A small control box rides on a machine tower. We need the part that closes its back, carries its circuit board and hangs the whole box on the tower. The datum is the box's centre, x across and y up.

- Box: 44 × 92 mm. Its four M2.5 screws come through from the front at (±17, ±41).
- Tower: an aluminium edge 9 mm high, from y = −55.5 to −46.5, for x above −0.5. It has M3 threads at (7, −51) and (17, −51), 5.4 deep.
- A heat bridge bears on the inner face from y = −21.3 to −7, with M2 screws at (±15.7, −14). It brings 4 W, which must reach the tower.
- Five leads leave the box downward between x = −13 and −3, and need strain relief just below it.
- Box and contents weigh about 0.15 kg. The tower shakes.
- 600 a year.

Heat and threads both ask for some thickness. I take flat 5052 aluminium sheet of 3.4 mm, laser-cut, then tapped and countersunk.

The 4 W travel 37 mm from the bridge to the tower's screws. Through 44 × 3.4 mm of aluminium at 138 W/m K that costs 0.037 / (138 × 0.00015) × 4 = 7 K, so no fins are needed. The same thickness gives an M2.5 screw more than seven turns of thread, so the box and the bridge need no nuts.

The plate follows the box's outline and reaches 9 mm below it as a tongue, which lies flat on the tower's edge under two countersunk M3. The tongue also runs past the end of that edge. There, two 3.4 mm holes 10 mm apart have free space behind them, so a cable tie can go through and round the five leads.

The part in CadQuery (millimetres):

```python
"""Back plate."""

import cadquery as cq

CLEAR = {2: 2.4, 2.5: 2.9, 3: 3.4, 4: 4.5}  # ISO 273
CSK_D = {2: 4.48, 3: 6.72}  # ISO 10642
BOX_W = 44
BOX_H = 92
BACK_T = 3.42
BOX_SCREWS = [(i * 17, j * 41) for i in (-1, 1) for j in (-1, 1)]
BACK_HOLES = [(x, -51) for x in (-13, -3, 7, 17)]
BRIDGE_SCREWS = [(-15.7, -14), (15.7, -14)]

plate = (
    cq.Workplane("XY")
    .polyline([(-17, -55), (BOX_W / 2, -55), (BOX_W / 2, BOX_H / 2), (-BOX_W / 2, BOX_H / 2), (-BOX_W / 2, -BOX_H / 2), (-17, -BOX_H / 2)])
    .close()
    .extrude(-BACK_T)
    .edges("|Z and (>Y or <X)")
    .fillet(3)
    .edges("|Z and <Y")
    .fillet(1.5)
    .edges(cq.selectors.NearestToPointSelector((-17, -BOX_H / 2, -BACK_T / 2)))
    .fillet(1)
)

plate = (
    plate.faces(">Z")
    .workplane(origin=(0, 0, 0))
    .pushPoints(BOX_SCREWS)
    .hole(2.5)
    .pushPoints(BRIDGE_SCREWS)
    .hole(2)
    .pushPoints(BACK_HOLES[:2])
    .hole(CLEAR[3])
    .pushPoints(BACK_HOLES[2:])
    .cskHole(CLEAR[3], CSK_D[3], 90)
)

result = plate
```
